Design the upright rail to which 19-inch equipment bolts in a 12-unit cabinet. Datum: cabinet centreline for widths, rail mid-height for heights, equipment mounting face for depth.

- Equipment, to EIA-310: hole columns 465.1 mm apart, at least 450 mm clear between rails. Each 44.45 mm unit has 9.5 mm square holes for cage nuts at 6.35, 22.225 and 38.1 mm; the 12 units are centred in height.
- Supports: flat vertical faces 251 mm from the centreline, at top and bottom, with M6 threads at heights ±292, every 20 mm along the depth. The rail must move between them with a screwdriver.
- Roof and floor lie at heights ±318.
- Load: 785 N may hang on one pair of rails, its centre 200 mm behind the mounting face. Each rail end then takes 196 N downward and 785 × 200 / (2 × 584) ≈ 134 N along the depth.
- The rail is painted, about 0.08 mm a face.

There are two in front and two behind: 12,000 a year.

Two faces at right angles, the equipment's and the support's, ask for an angle. The mounting leg is 25.25 mm wide and leaves 451.5 mm between rails before paint. The side leg is 32 mm and lies flat on the support.

Each end has one 7 mm hole for an M6 screw, 14 mm behind the mounting face. The two loads add up to 238 N, and the screw bears on 1.9 mm sheet with 238 / (6 × 1.9) ≈ 21 MPa, so one is enough and a depth change means moving two screws.

The rail is DC01. All square holes are pierced at one stroke of a die, so their pitch doesn't depend on feeding; 12,000 a year pays for that tool. They are cut 9.6 mm to allow for paint. One brake bend follows.

Top and bottom are alike, so one part fits all four corners. Shallow ticks mark the units. The side leg repeats the square holes, and the mounting leg has a 12 × 6.5 mm slot near each end.

The part in CadQuery (millimetres):

```python
"""Rail. About its outer corner, the mounting face at y = 0."""

import cadquery as cq

RAIL_T = 1.9  # stock gauge for 2
CLEAR = {4: 4.5, 5: 5.5, 6: 7}
HEIGHT = 639
TOP = HEIGHT / 2
BEAM_X = 251
BEAM_HOLE_Z = 27.5
U, UNITS, U_HOLES, SQUARE, COLUMNS, RAIL_CLEAR = 44.45, 12, (6.35, 22.225, 38.1), 9.6, 465.1, 451.5  # before the paint
RAIL_L, RAIL_D, RAIL_SCREW_Y, RAIL_SQUARE_Y, RAIL_SLOT = 611, 32, 14, 20.5, (12, 6.5)
TICK, TICK_X, RAIL_SLOT_X, RAIL_SLOT_Z = (4, 1), 8.5, 14, 295
RAIL_SCREW_Z = TOP - BEAM_HOLE_Z


def row(count, pitch):
    return [(i - (count - 1) / 2) * pitch for i in range(count)]


heights = [u - U / 2 + hole for u in row(UNITS, U) for hole in U_HOLES]

# Folded sheet, bent to an inner radius of its thickness
rail = (
    cq.Workplane("XY")
    .moveTo(RAIL_CLEAR / 2 - BEAM_X, 0)
    .lineTo(-2 * RAIL_T, 0)
    .tangentArcPoint((0, 2 * RAIL_T), relative=False)
    .lineTo(0, RAIL_D)
    .lineTo(-RAIL_T, RAIL_D)
    .lineTo(-RAIL_T, 2 * RAIL_T)
    .tangentArcPoint((-2 * RAIL_T, RAIL_T), relative=False)
    .lineTo(RAIL_CLEAR / 2 - BEAM_X, RAIL_T)
    .close()
    .extrude(RAIL_L / 2, both=True)
)

front_holes = (
    cq.Workplane("XZ")
    .pushPoints([(COLUMNS / 2 - BEAM_X, z) for z in heights])
    .rect(SQUARE, SQUARE)
    .extrude(-RAIL_T)
)
slots = (
    cq.Workplane("XZ")
    .pushPoints([(-RAIL_SLOT_X, RAIL_SLOT_Z), (-RAIL_SLOT_X, -RAIL_SLOT_Z)])
    .slot2D(*RAIL_SLOT)
    .extrude(-RAIL_T)
)
side_holes = (
    cq.Workplane("YZ")
    .pushPoints([(RAIL_SQUARE_Y, z) for z in heights])
    .rect(SQUARE, SQUARE)
    .extrude(-RAIL_T)
)
screw_holes = (
    cq.Workplane("YZ")
    .pushPoints([(RAIL_SCREW_Y, RAIL_SCREW_Z), (RAIL_SCREW_Y, -RAIL_SCREW_Z)])
    .circle(CLEAR[6] / 2)
    .extrude(-RAIL_T)
)
# a tick for each U
ticks = (
    cq.Workplane("XZ")
    .pushPoints([(-TICK_X, z) for z in row(UNITS, U)])
    .rect(*TICK)
    .extrude(-0.2)
)

result = rail.cut(front_holes).cut(slots).cut(side_holes).cut(screw_holes).cut(ticks)
```
